We need a catch for a pigeon trap's lid that one hand can open and a bird cannot.

Datum: its turning axis, with y along it from the lid's middle and x toward the hinge. It turns in two wire eyes at y = ±103.5 mm, 2.8 mm bore and 2.2 mm wide, which are closed round it at assembly. The keeper is a fixed 2.2 mm wire parallel to the axis, 4.7 mm below it. You can reach under it only between 106 and 148 mm from the middle, on both sides.

Two 2.2 mm lid wires, parallel to the axis at x = 15 and x = -15 and 0.6 mm below it, can serve as stops. The lid is screened from below out to x = 30, so keep the handle within that. Birds push the lid up with 10 N. Release should take 5 to 30 N, and it must not rattle open. Outdoors, 8,000 a year.

A single bent wire can be handle, shaft, hooks and spring at once. I use 2.5 mm S355, shaped on a wire former and then galvanised.

The handle is a bail reaching 20 mm from the axis, inside the screened zone, and shut it lies on the wire at x = 15. Beyond each eye, at y = ±115, a hairpin hook goes under the keeper.

The hook's toe runs 5.4 mm from the axis. To pass dead centre it needs 4.7 + 1.1 + 1.25 = 7.05 mm. The eye's play gives 0.15, so the wire must spring 1.5 mm. The hooks are set 40 degrees from the bail and stop 33 degrees past centre, still sprung 0.7 mm. A push on the lid then only seats them.

I estimate a release pull of 8.8 to 11.7 N dry and 5.4 N if oiled, which is within the limits. The oiled pull sets the hooks' place (`HOOK_Y`): at y = ±117 it would be only 4 N, 1 N too little. At ±115 their overhang from the eyes is 11.5 mm instead of 13.5 mm, which makes the wire about 1.36 times as stiff. The hook's inside radius is 1.45 mm, so the wire must be ductile.

The model, in OpenSCAD:

```openscad
/* Catch. It turns about y. Here x runs away from the hinge, opposite to the brief's x: the bail points to -x, and beyond each journal is a hook. */

$fn = 96;
eps = 0.01;

END_CHAMFER = 0.3; // takes the burr off the cut ends
CATCH_WIRE = 2.5;
CATCH_R = 4;
HOOK_Y = 115;
BAIL = 20; // its reach
BAIL_Y = 99.5; // its half width
// a hairpin, from the axis to its bend and to its tip; the catch springs 1.5 at dead centre
HOOK_R = 2.7;
HOOK_SHANK = 8;
HOOK_TOE = 5;
HOOK_TURN = 40; // from the bail's plane: shut, the hooks stand 33 past centre

// A straight length of wire along z, running eps into its neighbours.
module rod(length) {
    translate([0, 0, -eps])
        cylinder(d = CATCH_WIRE, h = length + 2 * eps);
}

// Wire bent about z, from the x axis.
module bend(r, angle) {
    rotate_extrude(angle = angle)
        translate([r, 0])
            circle(d = CATCH_WIRE);
}

// Half of the bail, with its journal.
module bail() {
    translate([-BAIL, 0, 0])
        rotate([-90, 0, 0])
            rod(BAIL_Y - CATCH_R);
    translate([-BAIL + CATCH_R, BAIL_Y - CATCH_R, 0])
        rotate(90)
            bend(CATCH_R, 90);
    translate([-BAIL + CATCH_R, BAIL_Y, 0])
        rotate([0, 90, 0])
            rod(BAIL - 2 * CATCH_R);
    translate([-CATCH_R, BAIL_Y + CATCH_R, 0])
        rotate(-90)
            bend(CATCH_R, 90);
    translate([0, BAIL_Y + CATCH_R, 0])
        rotate([-90, 0, 0])
            rod(HOOK_Y - BAIL_Y - 2 * CATCH_R);
}

// The toe runs along z and is chamfered at its tip.
module toe() {
    length = HOOK_SHANK + HOOK_TOE;
    translate([0, 0, -eps])
        hull() {
            cylinder(d = CATCH_WIRE, h = length - END_CHAMFER + eps);
            cylinder(d = CATCH_WIRE - 2 * END_CHAMFER, h = length + eps);
        }
}

// The hook in the bail's plane: x along its toe, -z below the catch's axis.
module hook() {
    translate([-CATCH_R, HOOK_Y - CATCH_R, 0])
        bend(CATCH_R, 90);
    translate([-HOOK_SHANK, HOOK_Y, 0])
        rotate([0, 90, 0])
            rod(HOOK_SHANK - CATCH_R);
    translate([-HOOK_SHANK, HOOK_Y, -HOOK_R])
        rotate([90, 0, 0])
            rotate(90)
                bend(HOOK_R, 180);
    translate([-HOOK_SHANK, HOOK_Y, -2 * HOOK_R])
        rotate([0, 90, 0])
            toe();
}

module catch() {
    bail();
    rotate([0, -HOOK_TURN, 0])
        hook();
}

union() {
    catch();
    mirror([0, 1, 0])
        catch();
}
```
